- End segment of a prosthetic finger; it presses on what the hand holds.
- Datum: tip joint's pin axis; x toward the finger's end, y toward the palm side, z across.
- Middle segment: a fork with a 3.4 mm slot, 7.2 mm over its cheeks, reamed to run on a 2 mm pin, 8 mm long, whose middle third is grooved and measures 2.08 mm. The cheeks end in a 2.8 mm radius round the pin, and the slot's floor lies 3 mm behind the pin's axis, but from the pin's level toward the palm side it slopes back, to 4 mm at the fork's face. The tip turns through 61° in it.
- Two side links push and pull the tip at a line through (6.1, 7.3). Their 2.2 mm thick eyes start 5.75 mm from the middle plane and turn on shoulder screws, 2.5 mm across, with a 2 mm thread-forming end 5 mm long.
- The finger's length ends at x = 18. Neighbouring fingers stand 22 mm apart.
- A 0.5 mm self-adhesive rubber pad covers the gripping face.
- Load 3 N on the pad; knocks from the side and falls from 0.75 m.
- Eighty are needed a year.

The fork leaves room for a tongue only 3 mm thick, and that is where a side knock breaks the tip. PA12 bends first, and the tongue is made about 7 mm deep at its root by running it up toward the link boss. With 45 MPa, 7 × 3² / 6 × 45 / 14.6 mm gives about 32 N sideways at the finger's end. Fillets of 0.6 mm ease the root and run up to y = 4.7 mm; the fork clears them there. If they stopped at y = 2.2 mm, they would leave a sharp corner along the last 2.5 mm toward the link boss, at the very section that a side knock breaks. A hard fall on one finger can still break it.

The boss for the side links is 11.2 mm wide and drilled 1.7 mm for the thread-forming screws, so no inserts are needed. The tongue's 2 mm hole holds the pin, which then runs in the fork.

A flat gripping face, 8 mm wide, slopes from the boss to the end and gives the rubber a plain surface that wraps round the boss. The body behind it is about 10 mm wide with rounded edges.

The model, in CadQuery:

```python
"""Fingertip."""

import math
import cadquery as cq


def polar(radius, angle):
    return radius * math.cos(math.radians(angle)), radius * math.sin(math.radians(angle))


LEAD_IN = 0.3
PIN_D = 2
SMALL_PILOT = 1.7
TIP_L = 18
TIP_SET = 15
PULP_R, PULP_OPEN = 9.5, 65  # side links on the tip
PULP = polar(PULP_R, PULP_OPEN - TIP_SET)
EYE_R = 2.7
END_R = 2.8
PULP_HALF = 5.6
TONGUE_HALF = 1.5
TONGUE_FILLET = 0.6
TONGUE_TOP = 4.7  # Y that the tongue's root reaches toward the link boss, and its fillets with it
TONGUE_WEB = (*polar(7, 45 - TIP_SET), 2.2)  # X, Y, radius: the tongue deepens toward the link boss, against a knock from the side
GRIP_W = 8
GRIP_CORNER = 2.5
TIP_PAD = [(3.4, -2.4, 2.2, 8.6, 1.6), (6, -3, 2.8, 10, 2.2), (10.5, -3, 2.8, 10.2, 2.2), (14, -2.7, 2.3, 9.8, 2.1), (16.8, -2, 1, 8.6, 1.3), (TIP_L, -1.2, 0, 5.8, 0.5)]
PULP_BOSS, PULP_FOOT = (*PULP, EYE_R - 0.1), (16.7, 0, 1.1)  # X, Y, radius of the two ends of the gripping face


def band_normal(disc, following):
    """The direction in which a band looks outward between two discs."""
    (x, y, r), (u, v, s) = disc, following
    return math.degrees(math.atan2(v - y, u - x) - math.acos((r - s) / math.hypot(u - x, v - y)))


def rim(disc, angle):
    x, y, r = disc
    dx, dy = polar(r, angle)
    return x + dx, y + dy


def round_outline(*discs):
    """The outline of a band laid round discs (x, y, radius), listed anticlockwise."""
    pairs = list(zip(discs, discs[1:] + discs[:1]))
    normals = [band_normal(*pair) for pair in pairs]
    outline = cq.Workplane("XY").moveTo(*rim(discs[0], normals[-1]))
    for (disc, following), before, after in zip(pairs, normals[-1:] + normals, normals):
        middle = before + (after - before) % 360 / 2
        outline = outline.threePointArc(rim(disc, middle), rim(disc, after)).lineTo(*rim(following, after))
    return outline.close()


def bar_section(x, back, front, width, corner):
    section = cq.Workplane("YZ", origin=(x, (back + front) / 2, 0)).rect(front - back, width).val()
    return section.fillet2D(corner, section.Vertices())


def eased_hole(place, diameter):
    """A hole with a lead-in at its mouth."""
    return place.cskHole(diameter, diameter + 2 * LEAD_IN, 90)


root = TIP_PAD[0][0]
grip = (
    cq.Workplane("XY")
    .box(TIP_L, 2 * TIP_L, GRIP_W)
    .edges("|Y")
    .fillet(GRIP_CORNER)
    .translate((TIP_L / 2, 0, 0))
)
pad = cq.Workplane(obj=cq.Solid.makeLoft([bar_section(*row) for row in TIP_PAD]))
tongue = round_outline((0, 0, END_R - 0.2), (7, -0.1, 2.2), TONGUE_WEB).extrude(TONGUE_HALF, both=True)

tip = (
    round_outline(PULP_BOSS, (root + 2.1, 0.6, 2), PULP_FOOT)
    .extrude(GRIP_W, both=True)
    .intersect(grip)
    .union(pad)
    .union(tongue)
)

for way in (1, -1):  # fillets at the tongue's root
    near, far = way * TONGUE_HALF, way * (TONGUE_HALF + TONGUE_FILLET)
    dx, dz = polar(TONGUE_FILLET, -45 * way)
    tip = tip.union(
        cq.Workplane("XZ", origin=(0, TONGUE_TOP, 0))
        .moveTo(root - TONGUE_FILLET, near)
        .threePointArc((root - TONGUE_FILLET + dx, far + dz), (root, far))
        .lineTo(root + TONGUE_FILLET, far)
        .lineTo(root + TONGUE_FILLET, near)
        .close()
        .extrude(TONGUE_TOP + TIP_PAD[0][2])
    )

tip = tip.union(
    cq.Workplane("XY").pushPoints([PULP]).circle(EYE_R - 0.3).extrude(PULP_HALF, both=True)
)
tip = (
    tip.copyWorkplane(cq.Workplane("XY", origin=(0, 0, PULP_HALF)))
    .pushPoints([PULP])
    .hole(SMALL_PILOT)
)
tip = eased_hole(tip.copyWorkplane(cq.Workplane("XY", origin=(0, 0, TONGUE_HALF))), PIN_D)

result = tip
```
